- Seat of the valve that lets oil past a clogged filter; it also traps the valve's poppet and spring in their tube.
- Tube (PA6-GF30): a pocket 27 mm across and 4 mm deep, ending on a ledge that is open to 24.6 mm. The joint is permanent.
- Poppet: a 45° cone, 12.5 to 15.5 mm across, pressed on from the ledge side by a 27 N spring. Its guide fins, up to 12.5 mm across, run through the seat.
- Must open at a pressure drop between 1.2 and 2.5 bar.
- Engine oil at -40 to 150 °C.
- Made 100,000 times a year and assembled without adjustment.

The joint settles the material: the same PA6-GF30 as the tube, so the ring can be welded in ultrasonically. No thread or clip is needed, and the ledge fixes the spring's length, so nothing is adjusted.

It is a ring, 27 mm across and 4 mm thick, flush with the pocket's top. A 0.3 mm chamfer on the leading edge helps it enter. With the pocket's own diameter all the way up, it would leave the weld nothing to melt. So the 1.5 mm of its rim farthest from the chamfer is 0.12 mm fuller all round, 27.24 mm across; this melts as the horn sinks the ring to the ledge.

The 13 mm bore gives the poppet's fins about 0.25 mm of play. It opens at 45° to 14.5 mm on the poppet's side, so cone meets cone. The oil then acts on a circle somewhere between those two diameters: 27 N over 133 to 165 mm² is 2.0 to 1.6 bar, inside the range wherever the contact falls.

Moulding it separately keeps the sealing cone round and lets the poppet and spring go in first.

The part in CadQuery (millimetres):

```python
"""Bypass seat."""

import cadquery as cq

BYPASS_SEAT_D = 27
BYPASS_SEAT_L = 4
SEAT_LEAD = 0.3
BYPASS_BORE = 13
BYPASS_MOUTH = 14.5
MELT, SHEAR_L = 0.12, 1.5  # this length of the rim is moulded so much fuller all round, and melts in the weld

# A ring whose bore opens at 45 degrees toward z = 0, the face that lies on the tube's ledge
r, outside = BYPASS_BORE / 2, BYPASS_SEAT_D / 2

result = (
    cq.Workplane("XZ")
    .polyline(
        [
            (r, -BYPASS_SEAT_L),
            (outside + MELT, -BYPASS_SEAT_L),
            (outside + MELT, SHEAR_L - BYPASS_SEAT_L),
            (outside, SHEAR_L - BYPASS_SEAT_L),
            (outside, -SEAT_LEAD),
            (outside - SEAT_LEAD, 0),
            (BYPASS_MOUTH / 2, 0),
            (r, r - BYPASS_MOUTH / 2),
        ]
    )
    .close()
    .revolve(360, (0, 0, 0), (0, 1, 0))
)
```
